When the robot's upper arm swings too far back, a rubber pad on it has to land on something solid. That something is this part; we need 600 a year.

Datum: the shoulder's flat deck, on the base axis; x rearward, y across, z up. The pad is 72 mm across and 20 mm along the slope. At the stop its face is centred at x −12.6, z 16.6, and rises rearward at 23°. It presses square to that face with up to 6.8 kN.

The deck has an 82 mm round opening centred on the datum, right under the pad. Its M5 threads are at x −46, y ±26 and ±48. The deck's front edge is at x −55, the cheeks stand at y ±64, and a plastic hood begins at x 1.6. The part is in plain view, indoors.

The pad lands over a hole, so this is a short bridge and not just a wedge. It is 120 mm wide, nearly from cheek to cheek, and rests on the deck on both sides of the opening.

The top is cut to the pad's own 23° plane, so the rubber meets it flat. It rises from a 5 mm foot at the front to 22 mm at the rear. Treated as a beam over about 78 mm, it sees 6,800 × 78 / 8 = 66 N m. With a section modulus of about 1,100 mm³ that is roughly 60 MPa, easy for 6061-T6.

The slope also pushes the part rearward with 6.8 × sin 23° = 2.7 kN. Four M5 screws through the foot hold 4 × 7 × 0.15 = 4.2 kN by friction alone, and they sit clear of the pad. It is a simple block, so I mill it from solid and paint it.

The model, in CadQuery:

```python
"""Stop anvil. It bridges the deck's opening from cheek to cheek."""

import math
import cadquery as cq

J2_AHEAD, J2_HIGH = 100, 472
TURNTABLE_Z = 252  # underside of the shoulder
CLEAR = {3: 3.4, 4: 4.5, 5: 5.5, 6: 6.6, 8: 9, 12: 13.5}


def pairs(*spots):
    """Each spot, and its mirror image across the face's x axis."""
    return [(u, way * v) for u, v in spots for way in ((1, -1) if v else (1,))]


PAD_PROUD = 5
J2_STOPS = (-159, 67)
J2_ON_SHOULDER = (-J2_AHEAD, J2_HIGH - TURNTABLE_Z)
DECK = 146
ANVIL_X, ANVIL_HALF, ANVIL_FOOT, ANVIL_HIGH, ANVIL_SPOTS = (-53, 1), 60, 5, 22, pairs((-46, 26), (-46, 48))
STOP_X = 82


def anvil_face(z):
    """The point (x, z) at height z where the face of J2's rear pad lies at the stop, from the deck."""
    angle = math.radians(J2_STOPS[1])
    axis_x, axis_z = J2_ON_SHOULDER[0], J2_ON_SHOULDER[1] - DECK
    reach = STOP_X + PAD_PROUD
    along = (z - axis_z + reach * math.sin(angle)) / math.cos(angle)
    return axis_x + reach * math.cos(angle) + along * math.sin(angle), z


block = (
    cq.Workplane("XY")
    .moveTo(sum(ANVIL_X) / 2, 0)
    .rect(ANVIL_X[1] - ANVIL_X[0], 2 * ANVIL_HALF)
    .extrude(ANVIL_HIGH)
    .edges("|Z")
    .fillet(3)
)

# the room above the foot and the slope
above = (
    cq.Workplane("XZ")
    .polyline([
        (ANVIL_X[0] - 1, ANVIL_FOOT),
        anvil_face(ANVIL_FOOT),
        anvil_face(ANVIL_HIGH + 1),
        (ANVIL_X[0] - 1, ANVIL_HIGH + 1),
    ])
    .close()
    .extrude(ANVIL_HALF + 1, both=True)
)

screws = (
    cq.Workplane("XY", origin=(0, 0, ANVIL_FOOT))
    .pushPoints(ANVIL_SPOTS)
    .circle(CLEAR[5] / 2)
    .extrude(-(ANVIL_FOOT + 1))
)

result = block.cut(above).cut(screws)
```
